Design the base that holds a tracking lamp's mast on a model boat's wheelhouse roof.

- Mast: aluminium tube, 16 mm outside, 215 mm long, upright. It must come out for transport.
- The lamp's centre is 349 mm above the roof. A sleeve may catch it with 20 N from any side.
- Roof: 2 mm plywood skin on a solid plywood beam 22 mm deep, with a round pad 64 mm across under the mast.
- A 3 mm cable comes down inside the tube and through a 10 mm hole in the roof on the mast's axis.
- Splashed with fresh water; no glare for overhead cameras.
- Two a year.

A 20 N catch at 349 mm makes 7 N m at the roof, and the foot must pass that from a slim tube into wood. It is a round part for a round tube, so I turn it from 6061 aluminium and anodise it black against glare.

The socket is 26 mm across and 44 mm high. Its 16.1 mm bore holds the tube over 38 mm, more than twice the tube's diameter, so the mast can't rock much in its 0.1 mm of play. One M4 set screw, 30 mm up, locks it and lets it come out again.

The flange is 48 mm across and 4 mm thick, with three wood screws on a 37 mm circle. In the worst direction one screw works against the flange's far edge at 42.5 mm: 7,000 / 42.5 = 165 N, which a 3.5 mm screw holds in the beam. A 12 mm hole through the floor clears the cable and leaves a ledge for the tube.

The part in OpenSCAD (millimetres):

```openscad
// Mast foot.

$fn = 96;

WHEEL_TOP = 719;
WHEEL_CORNICE_T = 24;
WHEEL_ROOF_Z = WHEEL_TOP + WHEEL_CORNICE_T;
WOOD_CLEAR = 3.8;
MAST_FLANGE = 48;
MAST_FLANGE_T = 4;
MAST_PCD = 37;
MAST_SOCKET = 26;
MAST_FOOT_H = 44;
MAST_SEAT = 16.1;
MAST_BORE = 10;
MAST_Z = WHEEL_ROOF_Z + MAST_FLANGE_T + 2;

LEAD_IN = 0.5;
FOOT_FLOOR = MAST_Z - WHEEL_ROOF_Z;
FOOT_OUTSIDE = [
    [MAST_SOCKET / 2 - 1, MAST_FOOT_H],
    [MAST_SOCKET / 2, MAST_FOOT_H - 1],
    [MAST_SOCKET / 2, MAST_FLANGE_T],
    [MAST_FLANGE / 2 - LEAD_IN, MAST_FLANGE_T],
    [MAST_FLANGE / 2, MAST_FLANGE_T - LEAD_IN],
    [MAST_FLANGE / 2, 0]
];
FOOT_INSIDE = [
    [MAST_SEAT / 2 + LEAD_IN, MAST_FOOT_H],
    [MAST_SEAT / 2, MAST_FOOT_H - LEAD_IN],
    [MAST_SEAT / 2, FOOT_FLOOR],
    [MAST_BORE / 2 + 1, FOOT_FLOOR],
    [MAST_BORE / 2 + 1, 0]
];
FOOT_SCREW_Z = 30;
eps = 0.01;

function reversed(points) = [for (i = [len(points) - 1 : -1 : 0]) points[i]];

// A body of revolution about z, from its corners (radius, z).
module turned(profile) {
    rotate_extrude() polygon(profile);
}

module foot() {
    difference() {
        turned(concat(FOOT_OUTSIDE, reversed(FOOT_INSIDE)));
        for (a = [60, 180, 300])
            rotate([0, 0, a])
                translate([MAST_PCD / 2, 0, -eps])
                    cylinder(h = MAST_FLANGE_T + 2 * eps, d = WOOD_CLEAR);
        translate([0, 0, FOOT_SCREW_Z])
            rotate([0, 90, 0])
                cylinder(h = MAST_SOCKET, r = 2);  // M4
    }
}

foot();
```
